The column of a bedside cart stands on a base with four 9 mm holes, 8.5 mm fore and aft and 41 mm either side of its centre, and carries everything above; heights count from its foot. On the front's middle line it takes a tray by M5 screws at 167, 292 and 393 mm and a scale arm by M6 at 316 and 369, on the rear's middle line covers by M4 at 52, 237, 377, 417, 497, 577 and 797, and between two plates 100.2 mm apart M6 screws at 562 and 842. A cable has to rise out of sight from 289 to 667 mm, 21 mm right of the middle, with plugs that need a 14 mm hole; the depth may be 36 mm at most, handles pull with 100 N at 882 mm, and 100 columns are needed a year. The tray is earthed, and its screws must earth the column and, through the column's other screws, the base and the two plates.

Screws enter on all four sides and at the foot, and a cable runs inside. An extrusion in 6063-T6 gives all of that in one section, 100 × 34 mm, sawn to 867 mm.

The long walls are 2.5 mm thick, too thin for threads, so each has a 7 mm land down its middle. The short sides are 15 mm thick. Each holds two ports, tapped M8 at the foot, and the M6 side screws pass between them with 2 mm to spare.

The handles' pull gives 88 N m at the foot. With I of about 190,000 mm⁴ that is 8 MPa, and the column bends 1.7 mm at the handles. Stiffness is the limit, not strength, so a stronger alloy would gain nothing. Two 14 mm holes in the front wall let the cable in and out. The column is anodised first, and its holes are drilled and tapped afterwards, in a jig: the oxide insulates, and the threads must stay bare to carry the earth.

CAD program (build123d, mm):

```python
"""Spine."""

import math
from collections import namedtuple
from build123d import *

X, Y, Z = Vector(1, 0, 0), Vector(0, 1, 0), Vector(0, 0, 1)
CUT = Mode.SUBTRACT
SIDES = (-1, 1)
Bore = namedtuple("Bore", "at along d depth kind", defaults=["through"])  # kind: through, blind, flat, sunk, seat, ream, ream blind, tap, tap blind
PITCH = {3: 0.5, 4: 0.7, 5: 0.8, 6: 1, 8: 1.25, 12: 1.75}
TAP_DRILL = {3: 2.5, 4: 3.3, 5: 4.2, 6: 5, 8: 6.8, 12: 10.2}
CLEAR = {3: 3.4, 4: 4.5, 5: 5.5, 6: 6.6, 8: 9}
SUNK_HEAD = 2.24  # ISO 10642, times d
LEAD_IN = 0.3
CASTOR_H = 88
PLINTH_H = 75
SPINE_W, SPINE_D, SPINE_WALL, SPINE_LAND = 100, 34, 2.5, 7
SPINE_TOP = 1030
SPINE_FOOT = CASTOR_H + PLINTH_H
SPINE_PORTS = [(a * 8.5, b * 41) for a in SIDES for b in SIDES]
HARNESS_Y, HARNESS_Z, HARNESS_D = 21, (452, 830), 14
DECK = 151
CABINET_H = 437
LID_H = 16
CABINET_COVER_Z = (215, 400, 540)
TRAY_SCREW_Z = (330, 455, 556)
URINE_SCALE = Vector(41, 0, 505)
ARM_SCREW_Z = (-26, 27)
HOUSING_COVER_Z = (740, 960)
FLOOR_SCREW_Z = 660
LID_SCREW_Z = (DECK + CABINET_H - LID_H / 2, FLOOR_SCREW_Z)
CHEEK_SCREW_Z = (725, 1005)
SPINE_FRONT_HOLES = [Bore((SPINE_D / 2, 0, z - SPINE_FOOT), -X, d, SPINE_LAND, "tap") for d, levels in ((5, TRAY_SCREW_Z), (6, [URINE_SCALE.Z + z for z in ARM_SCREW_Z])) for z in levels]
SPINE_REAR_HOLES = [Bore((-SPINE_D / 2, 0, z - SPINE_FOOT), X, 4, SPINE_LAND, "tap") for z in (*CABINET_COVER_Z, *LID_SCREW_Z, *HOUSING_COVER_Z)]
SPINE_SIDE_HOLES = [Bore((0, s * SPINE_W / 2, z - SPINE_FOOT), -s * Y, 6, 15, "tap") for s in SIDES for z in CHEEK_SCREW_Z]
SPINE_HOLES = [*SPINE_FRONT_HOLES, *SPINE_REAR_HOLES, *SPINE_SIDE_HOLES, *(Bore((x, y, 0), Z, 8, 22, "tap blind") for x, y in SPINE_PORTS),
               *(Bore((SPINE_D / 2, HARNESS_Y, z - SPINE_FOOT), -X, HARNESS_D, SPINE_WALL) for z in HARNESS_Z)]


def turned(*profile, at=Plane.XY):
    """The solid that a profile of (radius, z) sweeps about z."""
    return at * Solid.revolve(Face(Wire.make_polygon([(r, 0, z) for r, z in profile])), 360, Axis.Z)


def point_depth(d):
    return d / 2 / math.tan(math.radians(59))


def drill(holes):
    """Sinks each Bore: blind ones end in the drill's point, and a blind thread has three pitches of core hole beyond it."""
    tools = []
    for hole in holes:
        r, deep = hole.d / 2, hole.depth
        if hole.kind == "tap blind":
            core, end = TAP_DRILL[hole.d] / 2, deep + 3 * PITCH[hole.d]
            profile = [(r, -1), (r, deep), (core, deep), (core, end), (0, end + point_depth(2 * core))]
        elif hole.kind == "ream blind":
            profile = [(r, -1), (r, deep), (r - 0.1, deep), (r - 0.1, deep + 0.7), (0, deep + 0.7 + point_depth(hole.d - 0.2))]
        elif hole.kind == "blind":
            profile = [(r, -1), (r, deep), (0, deep + point_depth(hole.d))]
        elif hole.kind == "sunk":
            head, r = SUNK_HEAD * r, CLEAR[hole.d] / 2
            profile = [(head, -1), (head, 0), (r, head - r), (r, deep + 1), (0, deep + 1)]
        else:
            end = deep + (hole.kind not in ("flat", "seat"))
            profile = [(r, -1), (r, end), (0, end)]
        if "ream" in hole.kind or hole.kind == "seat":
            profile[:1] = [(r + LEAD_IN, -1), (r + LEAD_IN, 0), (r, LEAD_IN)]
        tools.append(turned((0, -1), *profile, at=Plane(hole.at, z_dir=hole.along)))
    add(tools, mode=CUT)


def outline(points, plane=Plane.XY):
    """A closed outline through (x, y, corner radius), as a face on plane."""
    marks = []
    for before, (x, y, r), after in zip(points[-1:] + points, points, points[1:] + points[:1]):
        corner = Vector(x, y)
        a, b = ((Vector(*p[:2]) - corner).normalized() for p in (before, after))
        half = math.radians(a.get_angle(b)) / 2
        marks.append([corner + a * (r / math.tan(half)), corner + (a + b).normalized() * (r / math.sin(half) - r), corner + b * (r / math.tan(half))] if r else [corner])
    edges = []
    for mark, following in zip(marks, marks[1:] + marks[:1]):
        edges += [Edge.make_three_point_arc(*mark)] if len(mark) > 1 else []
        edges.append(Edge.make_line(mark[-1], following[0]))
    return plane * Face(Wire(edges))


def mirrored(half):
    """The whole of a half outline that runs anticlockwise on the side of +y."""
    return [*half, *((x, -y, r) for x, y, r in half[::-1] if y)]


def inset(points, by):
    """An anticlockwise outline moved inward."""
    moved = []
    for before, (x, y, r), after in zip(points[-1:] + points, points, points[1:] + points[:1]):
        a, b = (Z.cross(Vector(q[0] - p[0], q[1] - p[1])).normalized() for p, q in ((before, (x, y)), ((x, y), after)))
        step = (a + b) * (by / (1 + a.dot(b)))
        moved.append((x + step.X, y + step.Y, r and max(r - math.copysign(1, a.cross(b).Z) * by, 1)))
    return moved


def spine_outline(play=0, plane=Plane.XY):
    return outline(inset(mirrored([(SPINE_D / 2, SPINE_W / 2, 4), (-SPINE_D / 2, SPINE_W / 2, 8)]), -play), plane)


def spine_section():
    """Hollow extrusion with a land for threads in each long wall and four screw ports."""
    wall, land = SPINE_D / 2 - SPINE_WALL, SPINE_D / 2 - SPINE_LAND
    with BuildSketch() as section:
        add(spine_outline())
        add(outline(mirrored([(land, 6, 1.5), (wall, 9, 1.5), (wall, 35, 4), (-wall, 35, 4), (-wall, 9, 1.5), (-land, 6, 1.5)])), mode=CUT)
        with Locations(*SPINE_PORTS):
            Circle(TAP_DRILL[8] / 2, mode=CUT)
    return section.sketch


with BuildPart() as spine:
    extrude(spine_section(), SPINE_TOP - SPINE_FOOT, Z)
    drill(SPINE_HOLES)

result = spine.part
```
